- Lowest of four stacked pistons in an air actuator: it pushes a valve's button shut and carries the piston above.
- Datum: underside of its disc, valve shut. It moves up 0.8.
- Bore: 33 mm, floor at -0.5, a fixed partition above at 4.6.
- Below: a well 9 mm across from -0.5 to -2.5, then a 7.0 guide from -3.2 to -11.5. The button's flat top is at -12.
- Above: the partition has a 7.0 bore from 5.3 to 7.8. The next piston rests on this part at 8.3 and feeds air down on the axis.
- That air must reach the well, but not pass the guide or the partition.
- O-rings to suit: 30 x 1.5 and 4.5 x 1.5.
- 1,290 N of spring force passes through; air at 0.7 MPa.
- 2,000 a year, as light as is practical.

Everything here lies on one axis, so disc, hub and stem are turned in one piece from 6061-T6 and anodised.

The disc is 32.85 mm across and 3.5 mm thick, which leaves 0.3 mm under the partition after the stroke. Its groove has a 30.4 mm root and squeezes the ring 13%. Hub and stem are 6.9 mm, with 4.5 mm roots that squeeze theirs 17%.

Air comes down a 2 mm duct and leaves by a 1.5 mm cross hole at -1.5, in the well. The duct is blind and ends above the stem's O-ring at -5.5, so no air gets past the guide.

The weakest section is the hub's O-ring groove, 4.5 mm outside and 2 mm inside. It has 12.8 mm² and carries the spring with 101 MPa, well under the alloy's yield of about 240 MPa.

CAD program (build123d, mm):

```python
"""Stem piston. Its origin is the datum; heights named _Z count from the valve's base, 39 below it."""

from math import radians, tan
from build123d import *

BREAK = 0.3  # broken edges
BUTTON_TOP_Z = 27
CYLINDER_Z = 35.5
FLOOR_T = 3
WELL_H = 2
STAGES, BORE, HUB_D, DUCT_D, CROSS_D = 4, 33, 7, 2, 1.5
PISTON_T, PISTON_PLAY, HUB_PLAY = 3.5, 0.15, 0.1
UNDER, OVER = 0.5, 1.1  # room below and above a piston, valve shut
SLOT_L, SLOT_W, SLOT_H = 9, 2, 1  # air slot under the pistons above; this one has none
CUP_FLOOR = 3.2
PISTON_GROOVE, HUB_GROOVE = (30.4, 1.9), (4.5, 1.9)  # root x width: 13 and 17 % squeeze
STEM_SEAL_Z, HUB_LAND = 33.5, 1.9  # middle of the stem's ring, and of a hub's ring below its end
STAGE = UNDER + PISTON_T + OVER + CUP_FLOOR
PISTON_Z = [CYLINDER_Z + FLOOR_T + UNDER + i * STAGE for i in range(STAGES)]
STEM_L = PISTON_Z[0] - BUTTON_TOP_Z
UP = (Align.CENTER, Align.CENTER, Align.MIN)
CUT = Mode.SUBTRACT


def section(*corners):
    """Half section of a turned shape, from (diameter, height) corners."""
    return Face(Wire.make_polygon([(d / 2, 0, z) for d, z in corners]))


def rim(piece, d, z):
    """The circular edge of that diameter at that height."""
    return [e for e in piece.edges().filter_by(GeomType.CIRCLE) if abs(2 * e.radius - d) < 1e-3 and (e.arc_center - Vector(0, 0, z)).length < 1e-3]


def point(d, angle=140):
    """Height of a drill's point."""
    return d / 2 / tan(radians(angle / 2))


def drilled(d, depth, angle=140):
    """A drilled hole that enters at the origin and runs toward -Z."""
    return Solid.revolve(section((0, 0), (d, 0), (d, -depth), (0, -depth - point(d, angle))), 360, Axis.Z)


def ring_groove(groove, z):
    """Section of an O-ring groove round that height."""
    root, width = groove
    return section((root, z - width / 2), (BORE, z - width / 2), (BORE, z + width / 2), (root, z + width / 2))


hub = STAGE
stem = STEM_L

disc, shaft = BORE - PISTON_PLAY, HUB_D - HUB_PLAY
with BuildPart() as piston:
    Cylinder(disc / 2, PISTON_T, align=UP)
    chamfer(piston.edges().filter_by(GeomType.CIRCLE), BREAK)
    revolve(ring_groove(PISTON_GROOVE, PISTON_T / 2), Axis.Z, mode=CUT)
    with Locations((0, 0, -stem)):
        Cylinder(shaft / 2, stem + hub, align=UP)
    chamfer(rim(piston, shaft, hub) + rim(piston, shaft, -stem), BREAK)
    revolve(ring_groove(HUB_GROOVE, hub - HUB_LAND), Axis.Z, mode=CUT)
    if stem:
        revolve(ring_groove(HUB_GROOVE, STEM_SEAL_Z - PISTON_Z[0]), Axis.Z, mode=CUT)
        with Locations((0, 0, hub)):
            add(drilled(DUCT_D, hub + WELL_H + UNDER), mode=CUT)
        with Locations((0, 0, -UNDER - WELL_H / 2)):
            Cylinder(CROSS_D / 2, HUB_D, rotation=(90, 0, 0), mode=CUT)
    else:
        Hole(DUCT_D / 2)
        with BuildSketch():
            SlotOverall(SLOT_L, SLOT_W)
        extrude(amount=SLOT_H, mode=CUT)

result = piston.part
```
